- Fixed part of a small outrunner motor. It carries the stator and both shaft bearings, and bolts to a drone's arm.
- Datum: the mounting face, z = 0, on the shaft's axis; x points away from the drone's hub.
- Arm: four M3 x 8 screws come up through a 3.5 mm floor, in crossed pairs 16 and 19 mm apart, the first at 45 degrees from x and the second at 135, anticlockwise from above. Air openings, 7 mm across, lie 13.5 mm to either side.
- Stator: 11.06 mm bore, from z = 8 to 20. Its coils reach down to z = 5.8.
- Two bearings, 4 x 9 x 4 mm, one flush with the mounting face and one ending at z = 20.
- The turning bell's lower edge is at z = 5.2, 28 mm across.
- Three phase leads, 1.8 mm thick, leave toward the hub.
- Load: 7.6 N upward, passed on by the lower bearing; 0.15 N m peak.
- 40,000 a year.

Both bearings must line up and the stator must sit true round them, so disc and tube are one piece of 6061-T6. It is turned in two chuckings, then drilled, tapped and notched.

The seats are 8.992 mm for a light press. An 8 mm bore between them leaves a shoulder at each seat; the lower one takes the propeller's thrust. The tube is 11 mm outside, which leaves 1 mm of wall round the bearings. A 12.6 mm collar stops the stator at z = 8 and keeps its coils off the disc.

The disc is 4.5 mm thick. An M3 x 8 screw through the 3.5 mm floor ends flush with its top, clear of the coils, and has one and a half diameters of thread. The bell passes 0.7 mm above.

Of three 4.5 mm vents, two partly overlap the arm's openings and let cooling air through. The fourth side has a 6.4 mm notch for the leads.

CAD program (OpenSCAD, mm):

```openscad
// Motor base.

$fn = 96;
eps = 0.01;

MOTOR_HOLES = [for (h = [[16, 45], [19, 135], [16, 225], [19, 315]]) h[0] / 2 * [cos(h[1]), sin(h[1])]];  // 16 x 19 motor pattern, M3
BASE_D = 27.6;
BASE_T = 4.5;
BASE_CHAMFER = 1.2;
BASE_VENT_D = 4.5;
BASE_VENT_R = 10;
LEAD_NOTCH_W = 6.4;
TUBE_D = 11;
TUBE_COLLAR_D = 12.6;
TUBE_BORE = 8;
BEARING = [4, 9, 4];  // 684 with shields, in an N7 seat with retaining compound
BEARING_FIT = 0.008;
STACK = 12;
STACK_Z = 8;
TUBE_TOP = STACK_Z + STACK;
LEAD_IN = 0.3;

// A round rod between two heights.
module rod(diameter, start, end) {
    translate([0, 0, start])
        cylinder(d = diameter, h = end - start);
}

module oblong(at, size) {
    translate(at)
        hull()
            for (side = [-1, 1])
                translate([side * (size[0] - size[1]) / 2, 0])
                    circle(d = size[1]);
}

seat = (BEARING[1] - BEARING_FIT) / 2;
bore = TUBE_BORE / 2;
tube = TUBE_D / 2;
c = LEAD_IN;

difference() {
    rotate_extrude()
        polygon([
            [seat + c, 0],
            [BASE_D / 2 - BASE_CHAMFER, 0],
            [BASE_D / 2, BASE_CHAMFER],
            [BASE_D / 2, BASE_T],
            [TUBE_COLLAR_D / 2, BASE_T],
            [TUBE_COLLAR_D / 2, STACK_Z],
            [tube, STACK_Z],
            [tube, TUBE_TOP - c],
            [tube - c, TUBE_TOP],
            [seat + c, TUBE_TOP],
            [seat, TUBE_TOP - c],
            [seat, TUBE_TOP - BEARING[2]],
            [bore, TUBE_TOP - BEARING[2]],
            [bore, BEARING[2]],
            [seat, BEARING[2]],
            [seat, c]
        ]);

    for (at = MOTOR_HOLES)
        translate(at)
            rod(3, -eps, BASE_T + eps);  // tapped M3

    for (angle = [0, 90, 270])
        rotate(angle)
            translate([BASE_VENT_R, 0])
                rod(BASE_VENT_D, -eps, BASE_T + eps);

    // way out for the phase leads
    translate([0, 0, -eps])
        linear_extrude(BASE_T + 2 * eps)
            oblong([-BASE_VENT_R - 4, 0], [8 + LEAD_NOTCH_W, LEAD_NOTCH_W]);
}
```
